This is the front shell of a 290 mm toy robot's chest. Heights are from the floor, x from the centre plane and depths forward of the flat seam with the rear shell. Screws from that shell arrive at (±33.8, 215.4) and (±35.5, 181), with wells that reach 5 and 11 mm past the seam.

Six keys slide through the face: 11 mm at (0, 192.5) and (0, 177.7), 9 mm at (±21.3, 186.8), 7 mm at (±31.5, 194). Their flanges stop at depth 23.7. A 1.2 mm board, its back at depth 18, is screwed at (±15, 204) and (±12.5, 175.5). A 6 mm microphone sits at (0, 219.5).

Arm stubs, 13 mm across, turn at height 205; each has a toothed flange at x 38.2 to 42.2, on which a 24 × 4 × 1.5 mm leaf presses with up to 12 N. A fist may be pulled with 40 N. The head's 1.6 mm floor, underside at 225.6, must be held fast. The two shells also close round a waist band, which widens upward from 53.6 mm across and 22.3 deep at height 154.45 to 67 and 25.4 at 170.7. The yearly need is 100,000.

One visible shell has to locate keys, board, arms and head, so I mould it in ABS with 1.6 mm walls, parted on the seam.

Each key gets a guide that ends at depth 23.7 as the stop for its flange. It has 0.2 mm of play all round there, and widens by 1° a side toward the face. The board's bosses start at its front face, so its screws go in from inside. The shell's own screw bosses stop 4 and 10 mm ahead of the seam, where they enter the wells from behind.

Beside each toothed flange stands a 1.6 mm bulkhead with half of a 13.3 mm bore. It carries the stub, and the flange bears on it when the arm is pulled. Notched ribs hold the leaf, pressed at its lower end and free at the upper, so that it can bend.

The neck ends in a hollow half spigot, with a step under the head's floor and a flange above it. These stand 1.9 mm apart, from 225.45 to 227.35, which leaves 0.15 mm on each face of the 1.6 mm floor. With the flange's underside at 227.7 the floor would have 0.65 mm of play, and the head would not be held fast. The rear shell carries the other half of the flange, so I ask its designer to bring that underside down by 0.35 mm, from 227.7 to 227.35 too. The microphone's six-sided seat is 5.94 mm across its flats and grips the capsule.

CAD program (build123d, mm):

```python
"""Torso front, lying on its seam: x across, y the height over the floor, z the depth forward of the seam."""

import math
from bisect import bisect
from functools import cache
from itertools import accumulate
from build123d import *

def flipped(points):
    return [(-p[0], *p[1:]) for p in points]


def both(points):
    """Places on one side and their mirror images."""
    return [*points, *flipped(p for p in points if p[0])]


def box(x0, x1, y0, y1):
    return [(x0, y0), (x1, y0), (x1, y1), (x0, y1)]


WALL = 1.6
DRAFT = 1.0
PIN_DRAFT = 0.7
GAP = 0.15  # between shells that hold each other
RELIEF = 0.7  # raised panels
GROOVE_DEPTH = 0.4
REACH = 60  # cutters and bosses run this far, past every shell
PILOT_D, CLEAR_D = 2.05, 2.8
BOSS_D, WELL_D, WELL_BOSS_D = 5.2, 5.5, 8.0
SPIGOT_H = 1.0  # each boss enters the well opposite and sets the halves to each other
SEAT = 2.5  # screw heads bear this far from the end of the well that the boss enters
FRONT = 0
HEAD_FLOOR = 225.6
NECK_KEY = (9, 7)  # half width and depth of the spigot that holds the head
TORSO = [(0, 160.5, 222.5, 36.3, 33), (14, 161, 222.5, 35.4, 32.9), (24, 162, 222.4, 33, 32.5), (31, 164.5, 222.2, 30, 31), (38, 170, 221.8, 25.5, 27, 0.8), (43, 178, 220.5, 20.5, 21.5, 0.5), (46.5, 187, 219, 16, 16, 0.15), (48, 191, 218.8, 14, 14, 0)]
TORSO_FULL = ((3.1, 2.3), (4.4, 10))
STERNUM = [(157.8, -6, 6, 25), (159.2, -10.3, 10.3, 26.6), (163.5, -16, 16, 29.2), (169, -21, 21, 32), (175, -25, 25, 33.3), (182, -23, 23, 33)]  # rows by height
RIB_ARCH, RIB_ARCH_LEVEL = [(5, 150), (5, 166.3), (16, 167.4), (26, 168.4, 1.5), (32, 162), (32, 150)], 6  # the chest's lower edge rises on both sides of the sternum
PECTORAL = [(7.5, 205.5), (10, 209), (43, 216), (43.5, 197), (38.5, 182), (29, 171.5), (15, 167.5), (8.5, 170)]
KEY_FIELD = [(14, 191.5), (38.5, 206), (41, 202.5), (37.5, 189.5), (20.5, 174.5), (14.5, 175.5)]
COLLAR = [(0, 213.5, 30), (24, 216.5, 2), (27, 226, 0)]
CHEST_STUD = (37, 201)
CHEST_LINE = [(7.2, 209), (10.8, 204.5), (9.2, 198)]  # it closes the channel of the two large keys
KEYS = {"large": (11, [(0, 192.5), (0, 177.7)]), "middle": (9, both([(21.3, 186.8)])), "small": (7, both([(31.5, 194)]))}
NECK_R, NECK_DEPTH, NECK_GAP = 17, 15.5, 0.6
SADDLE, SADDLE_SLOPE = [(20, 221.2), (24, 224), (24, 240)], (6, DRAFT)  # the hollow that the neck stands in, and how it falls to the front and the back
MIC_Z, MIC_D, MIC_H, MIC_LEVEL = 222.2, 6, 2.7, 9
TORSO_SCREWS = both([(33.8, 215.4, 5), (35.5, 181, 11)])
SHOULDER_X, SHOULDER_Z = 48, 205
STUB_R = 6.5
STAR_R = 10.4
STAR_DEPTH = 0.5
STAR_X = (38.2, 42.2)
DETENT, DETENT_DROP = (24, 4, 1.5), 3  # length, width, thickness; its middle lies so far under the shoulder
BOARD_LEVEL = 18
BOARD_T = 1.2
DOME_H = 3.1
BOARD_SCREWS = both([(15, 204), (12.5, 175.5)])
BAND = [(154.45, -26.8, 26.8, 22.3, 24), (160, -29, 29, 23.3, 24.8), (170.7, -33.5, 33.5, 25.4, 26)]
BAND_FULL = (2.7, 3.2)
PEG_PRESS = 0.09
PRESS = 0.06
CUT = Mode.SUBTRACT
KEEP = Mode.INTERSECT


def tan(degrees):
    return math.tan(math.radians(degrees))


def polar(r, degrees, about=(0, 0)):
    return about[0] + r * math.cos(math.radians(degrees)), about[1] + r * math.sin(math.radians(degrees))


def whole(half):
    """A symmetric outline from its right half."""
    return [*half, *flipped(p for p in reversed(half) if p[0])]


def smoothed(rows, count=400):
    """Many rows on curves that pass through the given ones and never overshoot them."""
    steps = [math.hypot(b[0] - a[0], max(abs(b[1] - a[1]), abs(b[2] - a[2]))) for a, b in zip(rows, rows[1:])]
    rates = [[(v - u) / h for u, v in zip(a, b)] for a, b, h in zip(rows, rows[1:], steps)]
    slopes = [rates[0], *([2 * p * q / (p + q) if p * q > 0 else 0 for p, q in zip(a, b)] for a, b in zip(rates, rates[1:])), rates[-1]]
    run, out = [0, *accumulate(steps)], []
    for i in range(count + 1):
        k = min(bisect(run, run[-1] * i / count), len(steps)) - 1
        h = steps[k]
        t = (run[-1] * i / count - run[k]) / h
        blend = ((1 + 2 * t) * (1 - t) ** 2, t * (1 - t) ** 2 * h, t * t * (3 - 2 * t), t * t * (t - 1) * h)
        out.append([sum(w * v for w, v in zip(blend, column)) for column in zip(rows[k], slopes[k], rows[k + 1], slopes[k + 1])])
    return out


def arch(low, high, height, fullness, lean):
    """Poles of a convex arch from low to high. Fullness, for each flank: 2 an ellipse, 6 nearly square."""
    poles = []
    for t in (0, 1 / 3, *range(1, 12), 12 - 1 / 3, 12):
        c, s, n = -math.cos(math.pi * t / 12), abs(math.sin(math.pi * t / 12)), fullness[t > 6]
        r = (abs(c) ** n + s**n) ** (-1 / n)
        poles.append((math.copysign(1, c) if min(t, 12 - t) < 1 else r * c, r * s if 0 < t < 12 else 0))
    crown, half = (poles[6][1] + 4 * poles[7][1] + poles[8][1]) / 6, (high - low) / 2
    return [(low + half + u * (half - min(lean * height, 0.4 * half) * v), height * v / crown) for u, v in poles]


def sculpt(rows, side, fullness, inset=0.0, along="y", open_ends=(False, False), sections=14):
    """Half of a flowing body, standing on z = 0. A row: place along it, from and to across it, the heights of its two halves and,
    where it rounds off, the share of its fullness that is left. With an inset: the room inside, which runs out through open ends."""
    fine = smoothed([(*row[:3], row[3 + side], row[5] if len(row) > 5 else 1) for row in rows])
    places = [row[0] for row in fine]
    first, last = (s + way * (-bool(inset) * (inset > 0) if is_open else inset) for s, way, is_open in zip((places[0], places[-1]), (1, -1), open_ends))

    def row_at(s):
        k = min(max(bisect(places, s), 1), len(fine) - 1)
        t = min(max((s - places[k - 1]) / (places[k] - places[k - 1]), 0), 1)
        return [a + t * (b - a) for a, b in zip(fine[k - 1], fine[k])]

    curves = []
    for k in range(sections):
        share = (fine[round(k * (len(fine) - 1) / (sections - 1))][0] - places[0]) / (places[-1] - places[0])
        s = first + share * (last - first)
        rolled = [(row_at(s + inset * math.sin(a / 20)), inset * math.cos(a / 20)) for a in range(-31, 32)]
        low, high, height = (way * (min if inset > 0 else max)(way * row[i] - d for row, d in rolled) for i, way in ((1, -1), (2, 1), (3, 1)))
        steep = min(max(abs(a - b) for a, b in zip(row_at(s - 1)[1:3], row_at(s + 1)[1:3])) / 2, 3)
        full = [2 + (n - 2) * row_at(s)[4] for n in fullness]
        poles = [(u, s + (1 - 2 * share) * tan(DRAFT) * z, z) for u, z in arch(low, high, height, full, tan(1.3 * DRAFT) * (1 + steep))]
        curves.append(Edge.make_bspline([p if along == "y" else (p[1], p[0], p[2]) for p in poles], [0] * 3 + [*range(13)] + [12] * 3, 3))
    skin = Shell.make_loft([Wire([curve]) for curve in curves]).face()
    rims = [e for e in skin.edges() if (e @ 0.5).Z < 0.01]
    ends = [(e, Edge.make_line(e @ 0, e @ 1)) for e in skin.edges() if e not in rims]
    return Solid(Shell([skin, Face(Wire([*rims, *(line for _, line in ends)])), *(Face(Wire(end)) for end in ends)])).fix()


def outline(points, r=0.0, grow=0.0, z=0.0):
    """A polygon with round corners, grown all round. A point may give its own radius as a third number."""
    if sum(a[0] * b[1] - a[1] * b[0] for a, b in zip(points, [*points[1:], points[0]])) < 0:
        points = points[::-1]
    spots, count = [Vector(*p[:2], z) for p in points], len(points)
    ways = [spots[(k + 1) % count] - spots[k] for k in range(count)]
    turns = [math.atan2(ways[k - 1].cross(ways[k]).Z, ways[k - 1].dot(ways[k])) for k in range(count)]
    radii = [p[2] if len(p) > 2 else r for p in points]
    legs = [radius * abs(math.tan(turn / 2)) for radius, turn in zip(radii, turns)]
    fits = [min(0.9 * ways[k].length / (legs[k] + legs[(k + 1) % count] + 1e-9), 1) for k in range(count)]
    corners = []
    for k, turn in enumerate(turns):
        a, b = ways[k - 1].normalized(), ways[k].normalized()
        out = (a + b).normalized().cross(Vector(0, 0, 1))
        at = spots[k] + out * (grow / math.cos(turn / 2))
        radius = max(radii[k] * min(fits[k - 1], fits[k]) + math.copysign(1, turn) * grow, 0.2) if radii[k] else 0
        leg = radius * abs(math.tan(turn / 2))
        corners.append((at - a * leg, at - out * math.copysign(radius / math.cos(turn / 2) - radius, turn), at + b * leg))
    edges = []
    for (start, middle, end), following in zip(corners, [*corners[1:], corners[0]]):
        if (start - end).length > 1e-6:
            edges.append(Edge.make_three_point_arc(start, middle, end))
        edges.append(Edge.make_line(end, following[0]))
    return Wire(edges)


def prism(points, z0=0.0, z1=REACH, r=0.0, grow=0.0, draft=DRAFT):
    """The outline, at its size on z0, drawn up or down to z1; it narrows by the draft on the way."""
    if not draft:
        return Solid.extrude(Face(outline(points, r, grow, z0)), (0, 0, z1 - z0))
    return Solid.make_loft([outline(points, r, grow, z0), outline(points, r, grow - abs(z1 - z0) * tan(draft), z1)], ruled=True)


def strip(points, width):
    """The outline of a line of that width through the points."""
    ways = [(Vector(b) - Vector(a)).normalized() for a, b in zip(points, points[1:])]
    sides = [(a + b).cross(Vector(0, 0, 1)) * (width / 2 / (1 + a.dot(b))) for a, b in zip([ways[0], *ways], [*ways, ways[-1]])]
    return [tuple(Vector(p) + s * way)[:2] for way in (1, -1) for p, s in [*zip(points, sides)][::way]]


def post(at, d, z0=0.0, z1=REACH, draft=-DRAFT):
    """A round post or hole, d across on z0; it narrows by the draft on the way to z1."""
    base = Plane((*at[:2], z0), x_dir=(0.8, 0.6, 0), z_dir=(0, 0, math.copysign(1, z1 - z0)))
    if not draft:
        return Solid.make_cylinder(d / 2, abs(z1 - z0), base)
    return Solid.make_cone(d / 2, d / 2 - abs(z1 - z0) * tan(draft), abs(z1 - z0), base)


def spun(profile, at, angle, grow=0.0, arc=180):
    """Half a body of revolution on z = 0. The profile, (along, radius), lies on the line through at with that angle to x. Its ends are shallow cones, for draft."""
    under = -1 - abs(grow)
    start, end = ((p[0] + way * (p[1] - under) * tan(4 * DRAFT), under, 0) for p, way in ((profile[0], -1), (profile[-1], 1)))
    face = Face(outline([start, *profile, end], 0, grow)).split(Plane.XZ, Keep.BOTTOM)
    return Pos(*at) * Rot(0, 0, angle) * Solid.revolve(face, arc, Axis.X)


def beyond(shapes, body):
    """What the shapes have outside the body."""
    return Compound([solid for shape in shapes for solid in (Part() + shape - body).solids()])


def bosses(places, z=0.0):
    """Screw bosses from the level z up to the shell, cored all the way."""
    return [post(at, BOSS_D, z) - post(at, PILOT_D, z, REACH, PIN_DRAFT) for at in places]


def meeting(at):
    """How far past the seam a well reaches, where the boss opposite would be too long."""
    return at[2] if len(at) > 2 else 0


def fastening(side, places):
    """What a half shell gets at its screws: (posts in its room, what stands past its seam, holes). Side 0 has the bosses, side 1 the wells for the heads."""
    if side == 0:
        posts = [boss for at in places for boss in bosses([at], meeting(at) - SPIGOT_H)]
        return posts, [post(at, BOSS_D, 0, -SPIGOT_H, 0) - post(at, PILOT_D, 0, -SPIGOT_H, 0) for at in places if not meeting(at)], []
    holes = [Pos(0, 0, -meeting(at)) * (post(at, WELL_D, SEAT) + post(at, CLEAR_D, 0, SEAT, 0) + post(at, BOSS_D + 2 * GAP, 0, SPIGOT_H, 0)) for at in places]
    return [post(at, WELL_BOSS_D, -meeting(at)) for at in places], [post(at, WELL_BOSS_D, -meeting(at), 0) for at in places if meeting(at)], holes


def rib(x0, x1, y0, y1, z=0.0):
    """A rib from the level z up to the shell."""
    return prism(box(x0, x1, y0, y1), z, 40, draft=-PIN_DRAFT)


@cache
def torso_body(side, inset=0.0):
    return sculpt(whole(TORSO)[len(TORSO):] + TORSO, side, TORSO_FULL[side], inset, "x", sections=21)


@cache
def band_body(side, inset=0.0):
    return sculpt(BAND, side, (BAND_FULL[side],) * 2, inset, open_ends=(False, True), sections=5)


def neck(inset=0.0):
    rows = [(212, -NECK_R - 0.5, NECK_R + 0.5, NECK_DEPTH + 0.3), (HEAD_FLOOR - NECK_GAP, -NECK_R, NECK_R, NECK_DEPTH)]
    return sculpt(rows, FRONT, (2.2, 2.2), inset, sections=2)


def neck_spigot(inset=0.0):
    """The hollow key that stands in the head, with a step under the head's floor and a flange above it."""
    (wide, deep), lip = NECK_KEY, HEAD_FLOOR + WALL + GAP
    if inset:
        return [prism(box(-wide + inset, wide - inset, 218, lip + 4), 0, deep - inset)]
    step = prism(box(-wide - 1.5, wide + 1.5, 220, HEAD_FLOOR - GAP), 0, deep + 1.5)
    return [prism(box(-wide, wide, 220, lip + 1), 0, deep), step, prism(box(-wide - 2, wide + 2, lip, lip + 1.6), 0, deep + 1.5)]


def chest_hollows(side, grow=0.0):
    """The saddle round the neck and, in front, the arches over the waist band."""
    saddle = prism(whole(SADDLE), -1, 40, grow=grow - tan(SADDLE_SLOPE[side]), draft=-SADDLE_SLOPE[side])
    arches = [prism(points, RIB_ARCH_LEVEL - grow, 40, grow=grow, draft=-DRAFT) for points in (RIB_ARCH, flipped(RIB_ARCH))]
    return [saddle, *arches] if side == FRONT else [saddle]


@cache
def chest(side, inset=0.0):
    with BuildPart() as body:
        add(torso_body(side, inset))
        add(chest_hollows(side, inset), mode=CUT)
    return body.part


def torso_skin(side, inset=0.0):
    bodies = [chest(side, inset), neck(inset), *neck_spigot(inset)]
    return bodies + [sculpt(STERNUM, FRONT, (2.9, 2.9), inset, sections=9)] if side == FRONT else bodies


def shoulder_bores(grow=0.0):
    return [spun([(STAR_X[0], STUB_R + GAP + grow), (SHOULDER_X + 3, STUB_R + GAP + grow)], (0, SHOULDER_Z), angle) for angle in (0, 180)]


def detent_level():
    return STAR_R - STAR_DEPTH + 1


def shoulder_ribs():
    """In each half: the bulkheads that carry the stubs, and the notched seats of the detents, each pressed into its lower seat and free in the upper."""
    length, width, thick = DETENT
    middle, level = sum(STAR_X) / 2, detent_level()
    ribs = [rib(STAR_X[1] + 0.3, STAR_X[1] + 1.9, 188.5, 226)]
    for way in (-1, 1):
        end = SHOULDER_Z - DETENT_DROP + way * length / 2
        seat = rib(middle - width / 2 - 1.3, STAR_X[1] + 1, *sorted((end - way * 1.5, end + way * 1.2)), level - 2)
        half = (width - PEG_PRESS if way < 0 else width + GAP) / 2
        notch = box(middle - half, middle + half, *sorted((end - way * 3, end + way * 0.1)))
        ribs.append(seat - prism(notch, level - 1, level + thick, draft=0) - prism(notch, level - 1, level - 2.5, draft=-15))
    return ribs + [r.mirror(Plane.YZ) for r in ribs]


def key_places():
    return [(d, at) for d, places in KEYS.values() for at in places]


def mic_at():
    return 0, MIC_Z - 2.7


@cache
def make_torso_front():
    with BuildPart() as panels:
        for pectoral, field in ((PECTORAL, KEY_FIELD), (flipped(PECTORAL), flipped(KEY_FIELD))):
            add(prism(pectoral, 5, r=3, draft=2 * DRAFT, z1=40))
            add(prism(field, 5, r=2.5, draft=-DRAFT, grow=-0.4), mode=CUT)
        add([prism(whole(COLLAR), -1, grow=0.4), *[post(at, 4.6, 5, 40, 0) for at in both([CHEST_STUD])]])
        add(torso_body(FRONT, -RELIEF), mode=KEEP)
        add(chest_hollows(FRONT), mode=CUT)
    with BuildPart() as room:
        add(torso_skin(FRONT, WALL))
        add([*fastening(FRONT, TORSO_SCREWS)[0], *shoulder_ribs()], mode=CUT)
        add(bosses(BOARD_SCREWS, BOARD_LEVEL + BOARD_T), mode=CUT)
        seat = [polar((MIC_D - PRESS) / math.sqrt(3), angle, mic_at()) for angle in range(30, 390, 60)]  # its flats grip the microphone
        add(post(mic_at(), MIC_D + 3.2, MIC_LEVEL) - prism(seat, MIC_LEVEL, MIC_LEVEL + MIC_H, draft=0) - post(mic_at(), MIC_D - 1, MIC_LEVEL, REACH, DRAFT), mode=CUT)
        add([post(at, d + 2.6, key_shoulder()) for d, at in key_places()], mode=CUT)  # key guides
    with BuildPart() as torso:
        add(torso_skin(FRONT))
        add(panels.part)
        add(beyond([prism(strip(whole(CHEST_LINE[::-1]), 1.4), 20, 40, draft=0)], torso_body(FRONT, GROOVE_DEPTH)), mode=CUT)
        add(room.part, mode=CUT)
        add([post(at, d + 0.4, key_shoulder() - 0.1) for d, at in key_places()], mode=CUT)
        add(post((0, MIC_Z), 1.8, MIC_LEVEL + 1, draft=0), mode=CUT)  # sound port
        add([band_body(FRONT, -GAP), *shoulder_bores()], mode=CUT)
    return torso.part


def key_shoulder():
    """The level at which the keys' flanges bear."""
    return BOARD_LEVEL + BOARD_T + DOME_H + 1.4


result = make_torso_front()
```
